The left eye of a robot is a ring of nine blue dots that must appear right behind a curved, smoked visor, while the LEDs sit on a flat board well behind it. Design the part that brings the light forward. Quantity: five a year.

Datum: the eye's centre, on the back of the board; forward is the robot's way ahead.
- Board: 43 across, 1.6 thick, nine LEDs on a circle of 38, the first at the top. It is glued into your part, which carries it.
- Visor's back: about 46 forward at the centre, 32 at the outermost LED, 53 at the innermost.
- Mask on the visor's back: a hole for each LED, 7.4 at the top and 8 elsewhere. Your part is held there, with glue.
- The head's wall has a hole of 50 round the eye.

No load but its own weight. The dots must stay separate.

Nine pipes of different lengths, each cut to a curved surface, suit resin printing: the resin passes light, can be tinted, and needs no mould.

Each LED gets its own pipe, 7 across. On a circle of 38 the pipes stand 13 apart, so 6 mm of air keeps the dots separate. All end 0.2 short of the visor's back and follow its slope, so the dots look equally close from outside.

The pipes grow from the 2 mm floor of a shallow cup, 46.6 across and 7 deep. It passes the head's 50 mm hole with 1.7 all round. A rebate of 43.4 × 1.6 takes the board flush, and the floor starts 5 from the board's back, which leaves room for the LEDs.

The top pipe has 0.4 of play in its hole and places the eye. The others have 1, so small print errors don't jam the part.

The model, in FreeCAD:

```python
"""Left eye light guide."""

import math
import FreeCAD as App
import Part
from FreeCAD import Vector


def ring(count, across, start=45):
    """Points evenly spaced on a circle."""
    return [(across / 2 * cos(start + 360 * k / count), across / 2 * sin(start + 360 * k / count)) for k in range(count)]


def facing(x, y, z):
    """A frame whose z points ahead and whose y points up."""
    return App.Placement(Vector(x, y, z), App.Rotation(Vector(1, 0, 0), 90))


def sin(degrees):
    return math.sin(math.radians(degrees))


def cos(degrees):
    return math.cos(math.radians(degrees))


BOND = 0.1
NECK_Z = 782
NECK_R = 130
NECK_GAP = 2
HEAD_Z = NECK_Z + NECK_GAP
HEAD_TOP = 1050
HEAD_ROWS = [(HEAD_Z, NECK_R, 0, NECK_R, NECK_R, 2, 2), (796, 135, -1, 133, 133, 2, 2), (809, 148, -9, 137, 146, 2.1, 2), (823, 173, -26, 140, 178, 2.3, 2), (845, 207, -45, 142, 228, 2.6, 1.9),
             (874, 237, -58, 144, 270, 2.8, 1.8), (904, 251, -63, 146, 285, 2.9, 1.8), (932, 253, -64, 145, 275, 2.9, 1.8), (960, 244, -64, 139, 246, 2.9, 1.8), (986, 223, -63, 127, 206, 2.8, 1.9),
             (1010, 188, -61, 108, 162, 2.6, 2), (1028, 143, -58, 84, 118, 2.4, 2), (1043, 80, -55, 48, 64, 2.1, 2), (HEAD_TOP, 0, -54, 0, 0, 2, 2)]
EAR_Y, EAR_Z, EAR_RISE, EAR_LONG, EAR_HIGH = -15, 980, 33, 62, 40
VISOR_T = 2
EYE_X, EYE_Z, EYE_RING, EYE_LEDS, EYE_PIPE, EYE_BACK = 181, 962, 38, 9, 7, -128
EYE_DOTS = [(EYE_X + x, EYE_Z + z) for x, z in ring(EYE_LEDS, EYE_RING, 90)]
EYE_CUP = 46.6
RING_BOARD_D = 43
BOARD_T = 1.6


def faired(rows, girth=1, first=None, last=None):
    """A smooth run through rows, as a function of the share of its length. first, last: the columns that are stationary at that end."""
    steps = [math.hypot(b[0] - a[0], b[girth] - a[girth]) for a, b in zip(rows, rows[1:])]
    rates = [[(v - u) / h for u, v in zip(a, b)] for a, b, h in zip(rows, rows[1:], steps)]
    slopes = [list(rates[0]), *([(p * k + q * h) / (h + k) for p, q in zip(a, b)] for a, b, h, k in zip(rates, rates[1:], steps, steps[1:])), list(rates[-1])]
    for end, columns in ((0, first), (-1, last)):
        for column in columns or ():
            slopes[end][column] = 0
    run = [0]
    for step in steps:
        run.append(run[-1] + step)

    def row(share):
        k = min(max(sum(r <= share * run[-1] for r in run) - 1, 0), len(steps) - 1)
        h = steps[k]
        t = (share * run[-1] - run[k]) / h
        return [(1 + 2 * t) * (1 - t) ** 2 * a + t * (1 - t) ** 2 * h * p + t * t * (3 - 2 * t) * b + t * t * (t - 1) * h * q for a, b, p, q in zip(rows[k], rows[k + 1], slopes[k], slopes[k + 1])]

    return row


head_row = faired(HEAD_ROWS, last=(0,))


def normal(point, share, turn):
    n = (point(share, turn + 0.5) - point(share, turn - 0.5)).cross(point(share + 0.001, turn) - point(share - 0.001, turn))
    n.normalize()
    return n


def lofted(point, shares, inset, around):
    """A solid through closed sections of a surface, inset along its normal."""
    wires = []
    for share in shares:
        points = [point(share, 360 * k / around) - normal(point, share, 360 * k / around) * inset for k in range(around)]
        if share in (shares[0], shares[-1]):
            level = sum(q.z for q in points) / around
            points = [Vector(p.x, p.y, level) for p in points]
        curve = Part.BSplineCurve()
        curve.interpolate(Points=points, PeriodicFlag=True, Parameters=[float(k) for k in range(around + 1)])
        wires.append(Part.Wire([curve.toShape()]))
    return Part.makeLoft(wires, True, False, False, 8)


def head_point(share, turn):
    z, half, y, ahead, behind, full_ahead, full_behind = head_row(share)
    full = (full_ahead + full_behind) / 2 - (full_ahead - full_behind) / 2 * cos(turn)
    r = (abs(cos(turn)) ** full + abs(sin(turn)) ** full) ** (-1 / full)
    u, v = -r * sin(turn), r * cos(turn)
    y += v * ((ahead + behind) / 2 + (behind - ahead) / 2 * math.tanh(2.5 * v) / math.tanh(2.5))
    ear = EAR_RISE * math.exp(-(((y - EAR_Y) / EAR_LONG) ** 2) - ((z - EAR_Z) / EAR_HIGH) ** 2) * min(half / NECK_R, 1)
    return Vector(half * u + ear * u**3, y, z)


def head_form(inset=0):
    return lofted(head_point, [0.975 * k / 36 for k in range(37)], inset, 48)


def pegs(points, d, z0, z1):
    return [Part.makeCylinder(d / 2, z1 - z0, Vector(x, y, z0)) for x, y in points]


def board_cup(outside, deep):
    """A cup, open toward -z, with a rebate for a ring board."""
    cup = Part.makeCylinder(outside / 2, deep)
    return cup.cut(Part.makeCylinder((RING_BOARD_D + 0.4) / 2, BOARD_T))


def make_left_eye_light_guide():
    """Nine pipes carry the light of the flat ring board through the mask to the back of the curved visor."""
    guide = board_cup(EYE_CUP, 7)
    guide = guide.cut(Part.makeCylinder((RING_BOARD_D - 1.4) / 2, 5))
    guide = guide.multiFuse(pegs([(x - EYE_X, z - EYE_Z) for x, z in EYE_DOTS], EYE_PIPE, 6, 80)).removeSplitter()
    head = head_form(VISOR_T + 2 * BOND)
    head = head.transformed(facing(EYE_X, EYE_BACK, EYE_Z).inverse().toMatrix())
    return guide.common(head)


result = make_left_eye_light_guide()
Part.show(result)
```
